On top of a sampler's column, a greased 6 mm lead screw rises out of the drive head each time the needle goes up. Cover it, so that nobody touches it and no drips get into the motor below.

Datum: the head plate's top face, on the screw's axis. The screw's end reaches z 59.5 at the upper stop and does not turn. The plate is 6 mm thick and has an M20 × 1 thread right through. A turning shaft and its bearing begin directly under it, at z −6. The instrument may rise to z 128.

Apart from knocks and a hand that grips it, there is no load. Solvent vapour and splashes are normal. The workshop takes the part off to reach the drive. Plan for 120 a year.

A closed cap without any joint keeps drips out best, so I turn it in one piece from aluminium 6061-T6 bar, drill it blind, and anodise it against solvent and handling.

The bore is 15 mm across and 73.5 mm deep from the spigot's end, which takes it to z 68. The screw's end stops 8.5 mm short of that and has 4.5 mm of air around it, so a slightly leaning cover does not rub. Outside, the cap is 27 mm across and 80 mm high, with a 1.5 mm radius round the top for the hand.

It screws straight into the plate. The spigot is 5.5 mm long, so it ends 0.5 mm above the turning shaft. A relief, 18.5 mm across and 1.5 mm wide, lets the thread run out, and the 27 mm shoulder then seats flat on the plate. Between relief and bore 1.75 mm of wall is left, the thinnest place.

The part in CadQuery (millimetres):

```python
"""Screw cover."""

import cadquery as cq

COVER_D, COVER_H, COVER_EDGE = 27, 80, 1.5
COVER_THREAD, COVER_SPIGOT, COVER_RELIEF = 20, 5.5, (18.5, 1.5)  # M20 x 1
COVER_THREAD_CHAMFER = 0.7
COVER_BORE, COVER_DEPTH = 15, 68


relief, wide = COVER_RELIEF
cover = (
    cq.Workplane("XZ")
    .polyline([
        (COVER_BORE / 2, -COVER_SPIGOT),
        (COVER_THREAD / 2 - COVER_THREAD_CHAMFER, -COVER_SPIGOT),
        (COVER_THREAD / 2, -COVER_SPIGOT + COVER_THREAD_CHAMFER),
        (COVER_THREAD / 2, -wide),
        (relief / 2, -wide),
        (relief / 2, 0),
        (COVER_D / 2, 0),
        (COVER_D / 2, COVER_H),
        (0, COVER_H),
        (0, COVER_DEPTH + 0.18 * COVER_BORE),
        (COVER_BORE / 2, COVER_DEPTH),
    ])
    .close()
    .revolve(360, (0, 0, 0), (0, 1, 0))
    .faces(">Z")
    .edges()
    .fillet(COVER_EDGE)
)

result = cover
```
